We need the fixed top of a book-delivery box, behind the lidar: the frame that a hinged lid closes onto. Take distances from the front partition's front face (backward) and the tub's rim (up).

- Tub: 290 mm wide to 338 mm back, then narrowing to 200 mm at 378 mm. Wall 2.8 mm.
- The box's top is 23 mm up, set in by 16 mm all round.
- Lid: 3 mm thick, flush with the top, under 1 kg, rear edge 294 mm back. It turns on two 4 × 40 mm pins, glued into it and centred 125 and 230 mm back, 123.5 mm right of the middle, 17.5 mm up. Its edge has 5.5 mm radius there. It must open to 110° and rest there by itself.
- A hand must get under the lid's left edge near the front.
- Stop button: 16 mm thread, 20 mm right, 342 mm back, gripping a panel up to 5 mm thick.
- Fixing: four 2.9 mm tapping screws, 108 mm either side of the middle and 7 mm up. Two go forward through the frame and the front partition into the lidar's cover. Two go backward through the rear partition, whose rear face is 321 mm back, into the frame. Both partitions are 2 mm thick.

The opening should stay as large as it can, for A4 books. One per robot, 100 a year.

The lid's hinge sits inside the top's outline, so the frame needs knuckles, a trough and a pin bore below its surface. Printed PA12 gives these in one piece, then it is painted with the rest of the box.

The shell's sloping walls are 2.5 mm thick. A 2 mm lip fits inside the tub with 0.4 mm of play. The lid lies on a 9 mm ledge, cut 3 mm deep so that it ends flush. A wider ledge would only take opening from the books. Behind the front partition the opening is 283 mm long, so a 297 mm long A4 book doesn't go in flat: it goes in tilted, one end under the rear ledge first. The room below is 317 mm long.

Along the right side, a beam under the two 18 mm knuckles stiffens the thin shell where the lid pulls on it. The pin bore runs out at the rear, so the pins are pushed in from there. The trough's outer flank is cut at the angle where the lid reaches 110°, and the lid leans on it.

A 55 mm long pocket at the left front lets fingers under the lid. Round the stop button the panel is 3 mm thick, with a 28 mm recess below for its nut.

The model, in CadQuery:

```python
"""Lid frame. x runs to the left from the middle, y backward and z up; the front partition's front face is at y = -135, and the tub's rim at z = 307."""

import math
import cadquery as cq

SIDES = (1, -1)
WALL = 2.5
BOX_WALL = 2.8
BOX_HALF, FACE_HALF, FACE_Y, BOX_JOINT, BOX_SIDE_END, BOX_REAR = 145, 100, -235, -135, 203, 243
BROW_Z = 307
BOX_TOP = 330
BROW_BEVEL = 16
LID_REAR = 159
LID_T = 3
LID_GAP = 0.7
LID_LEDGE = 9
CLEARANCE = {3: 3.4, 4: 4.5, 5: 5.5}
PILOT = 2.3


def polar(r, angle, centre=(0, 0)):
    return (centre[0] + r * math.cos(math.radians(angle)), centre[1] + r * math.sin(math.radians(angle)))


PARTITION_Y = 186
TRAY_T = 2
STOP_AT = (-20, 207)
BROW_SCREWS = [(s * 108, 314) for s in SIDES]
KNUCKLE_R = 5.5
KNUCKLE_W = 18
HINGE_Y = (-10, 95)
HINGE_PIN = 4
LID_OPEN = 110
HINGE_X, HINGE_Z = BROW_BEVEL + KNUCKLE_R - BOX_HALF, BOX_TOP - KNUCKLE_R
GRIP_Y = (-122, -67)


def outline(points, radius=0):
    """A closed outline through (x, y), with all its corners rounded to the radius."""
    sketch = cq.Sketch().polygon([*points, points[0]])
    return sketch.vertices().fillet(radius).reset() if radius else sketch


def plan(half, radius, inset=0):
    """An outline that is symmetric about x = 0, from its left half, front to rear, with its sides set in."""
    points = [*half, *((-x, y) for x, y in reversed(half))]
    moved = []
    for a, b, c in zip(points[-1:] + points, points, points[1:] + points[:1]):
        n, m = (cq.Vector(p[1] - q[1], q[0] - p[0]).normalized() for p, q in ((a, b), (b, c)))
        shift = (n + m) * (inset / (1 + n.dot(m)))
        moved.append((b[0] + shift.x, b[1] + shift.y))
    return outline(moved, radius)


def rectangle(x0, x1, y0, y1, radius=0):
    return outline([(x0, y0), (x1, y0), (x1, y1), (x0, y1)], radius)


def discs(d, *centres):
    return cq.Sketch().push(centres).circle(d / 2).reset()


def prism(sketch, start, end, along="z"):
    """A sketch in (x, y), (y, z) or (x, z), extruded between two levels of the third axis."""
    plane, origin = {"z": ("XY", (0, 0, start)), "x": ("YZ", (start, 0, 0)), "y": ("XZ", (0, end, 0))}[along]
    return cq.Workplane(plane, origin=origin).placeSketch(sketch).extrude(end - start)


def stacked(*levels):
    """Straight lofts through (z, sketch)."""
    sketches = [sketch.moved(cq.Location(cq.Vector(0, 0, z))) for z, sketch in levels]
    return cq.Workplane("XY").placeSketch(*sketches).loft(ruled=True)


def box_plan(inset=0):
    return plan([(FACE_HALF, FACE_Y), (BOX_HALF, BOX_JOINT - 5), (BOX_HALF, BOX_SIDE_END), (FACE_HALF, BOX_REAR)], 14, inset)


def box_brow(wall=0):
    return stacked((BROW_Z, box_plan(1.2 * wall)), (BOX_TOP - 2.2 * wall, box_plan(BROW_BEVEL - 0.3 * wall)))


def lid_prism(inset, start, end):
    return prism(box_plan(BROW_BEVEL + inset), start, end).intersect(
        prism(rectangle(-BOX_HALF, BOX_HALF, FACE_Y, LID_REAR - inset), start, end)
    )


def hinge_trough():
    """The room in which the lid's edge turns; its outer flank is the open lid's stop. It runs on past the frame's front end."""
    touch = polar(KNUCKLE_R, 90 + LID_OPEN)
    front, rear, deep = BOX_JOINT - 20, LID_REAR + LID_GAP, HINGE_Z - KNUCKLE_R - 2
    side = outline([(front, BOX_TOP - LID_T), (BOX_JOINT - 6, deep), (rear, deep), (rear, BOX_TOP + 10), (front, BOX_TOP + 10)])
    flank = outline([(0, 0), (0, 12), polar(12, LID_OPEN, touch), touch])
    return (
        prism(discs(2 * KNUCKLE_R + 1.2, (0, 0)), front, rear, "y")
        .union(prism(flank, front, rear, "y"))
        .translate((HINGE_X, 0, HINGE_Z))
        .intersect(prism(side, -BOX_HALF, 0, "x"))
    )


def brow_shell():
    """The bevelled top of the box, cut down to the lid's seat, with a lip that sits inside the tub."""
    lip = prism(box_plan(BOX_WALL + 0.4), BROW_Z - 5, BROW_Z + 3.5).cut(
        prism(box_plan(BOX_WALL + 2.4), BROW_Z - 5, BROW_Z + 3.5)
    )
    return (
        box_brow()
        .cut(box_brow(WALL))
        .cut(prism(rectangle(-BOX_HALF, BOX_HALF, FACE_Y, LID_REAR + LID_GAP), BOX_TOP - LID_T, BOX_TOP))
        .union(lip)
    )


def brow_lugs(body, start, end, d):
    for x, z in BROW_SCREWS:
        x0, x1 = sorted((x - math.copysign(4.5, x), x + math.copysign(30, x)))
        body = body.union(prism(rectangle(x0, x1, z - 4.5, z + 4.5, 4), start, end, "y").intersect(box_brow(1)))
    return body.cut(prism(discs(d, *BROW_SCREWS), start, end, "y"))


frame = brow_shell()
frame = frame.cut(prism(rectangle(-BOX_HALF - 10, BOX_HALF + 10, FACE_Y - 10, BOX_JOINT), BROW_Z - 10, BOX_TOP + 10))
frame = frame.cut(lid_prism(LID_LEDGE, BOX_TOP - 7, BOX_TOP))
beam = outline([(4 - BOX_HALF, BROW_Z - 5), (HINGE_X - 3, BROW_Z - 5), (HINGE_X + KNUCKLE_R, BROW_Z + 4), (HINGE_X + KNUCKLE_R, HINGE_Z - 7), (HINGE_X, HINGE_Z - 7), (HINGE_X, HINGE_Z + 1),
                (HINGE_X - 7, HINGE_Z + 1), (4 - BOX_HALF, BROW_Z + 4)])
frame = frame.union(prism(beam, BOX_JOINT + 12, PARTITION_Y - 4, "y"))  # beam under the hinges
frame = frame.union(
    prism(rectangle(115, BOX_HALF, GRIP_Y[0] - WALL, GRIP_Y[1] + WALL), BROW_Z + 4.5, BOX_TOP - LID_T).intersect(box_brow(1))
)
frame = frame.cut(prism(rectangle(115 + WALL, BOX_HALF + 10, *GRIP_Y, 6), BROW_Z + 7, BOX_TOP))  # a finger gets under the lid here
frame = frame.cut(hinge_trough())
r = KNUCKLE_R
for y in HINGE_Y:
    knuckle = (
        cq.Workplane("XZ", origin=(HINGE_X, y + KNUCKLE_W / 2, HINGE_Z))
        .moveTo(r, 0)
        .threePointArc((0, r), (-r, 0))
        .lineTo(-r - 1, 0)
        .lineTo(-r - 1, -r - 3)
        .lineTo(r, -r - 3)
        .close()
        .extrude(KNUCKLE_W)
    )
    frame = frame.union(knuckle)
frame = frame.cut(prism(discs(HINGE_PIN + 0.3, (HINGE_X, HINGE_Z)), BOX_JOINT, BOX_REAR, "y"))  # the pins are pushed in from the rear
frame = brow_lugs(frame, BOX_JOINT + TRAY_T, BOX_JOINT + TRAY_T + 4, CLEARANCE[3])
frame = brow_lugs(frame, PARTITION_Y, PARTITION_Y + 12, PILOT)
frame = frame.cut(prism(discs(28, STOP_AT), BOX_TOP - 7, BOX_TOP - 3))
frame = frame.cut(prism(discs(16.4, STOP_AT), BOX_TOP - 7, BOX_TOP))

result = frame
```
